- Keeps a stack of lead shielding from sliding on a cart's base.
- The lowest lead disc is 206 mm across and 25 mm high and stands on the base; its axis is the datum.
- Lead rings of 224 mm diameter begin 108 mm above the base.
- Four M6 rods rise from the base at x ±88, y ±88 to a clamp on top of the stack. Nuts can be set on them at any height.
- Stack with calibrator: 98 kg. Worst sideways load, the cart stopped at 0.5 g: 98 x 4.9 = 480 N.
- Cabinet feet stand beyond x = ±123.
- Dry, closed in, painted lead alongside.
- One per cart, 60 carts a year.

Only the sideways push has to be caught; the rods and the clamp above hold the stack down. A flat ring round the foot of the lowest disc does that, without lifting the lead off the base.

The bore is 207 mm, which leaves 0.5 mm all round the 206 mm disc. At 4 mm thick the ring presses on the lead with about 480 / (206 x 4) = 0.6 MPa, low enough for so soft a metal. The outside is 224 mm, or 112 from the axis, clear of the cabinet's feet at 123.

Four ears, 22 mm wide, reach out to the rods and have 6.6 mm holes. Nuts on the rods clamp the ears to the base, so the rods locate the ring and no further holes are needed. Radii of 3 mm ease the ears into the ring. It is all one laser-cut outline in S235 plate, powder coated, with nothing to bend or machine.

The model, in build123d:

```python
"""Shield cradle."""

from build123d import *

CLEAR = {3: 3.4, 4: 4.5, 5: 5.5, 6: 6.6}  # ISO 273, medium


def grid(across, along, at=(0, 0)):
    """The four corners of a hole pattern."""
    return [(at[0] + i * across / 2, at[1] + j * along / 2) for i in (-1, 1) for j in (-1, 1)]


SHIELD_ID = 174
SHIELD_T = 25
PLINTH_T = 16
SHIELD_OD, PLINTH_OD = SHIELD_ID + 2 * SHIELD_T, SHIELD_ID + 2 * PLINTH_T
TIE_PITCH = 176
CRADLE_T = 4


def holes(places, d, depth=None, on=Location()):
    with Locations(on), Locations(*places):
        Hole(d / 2, depth)


inside = PLINTH_OD + 1
outside = SHIELD_OD
t = CRADLE_T

with BuildPart() as ring:
    with BuildSketch() as outline:
        Circle(outside / 2)
        with PolarLocations(TIE_PITCH / 2 ** 0.5 - 10, 4, 45):
            SlotCenterToCenter(20, 22)
        fillet(outline.vertices().filter_by(lambda v: abs(Vector(v).length - outside / 2) < 0.01 and abs(v.Y) > 1), 3)
        Circle(inside / 2, mode=Mode.SUBTRACT)
    extrude(amount=t)
    holes(grid(TIE_PITCH, TIE_PITCH), CLEAR[6])

result = ring.part
```
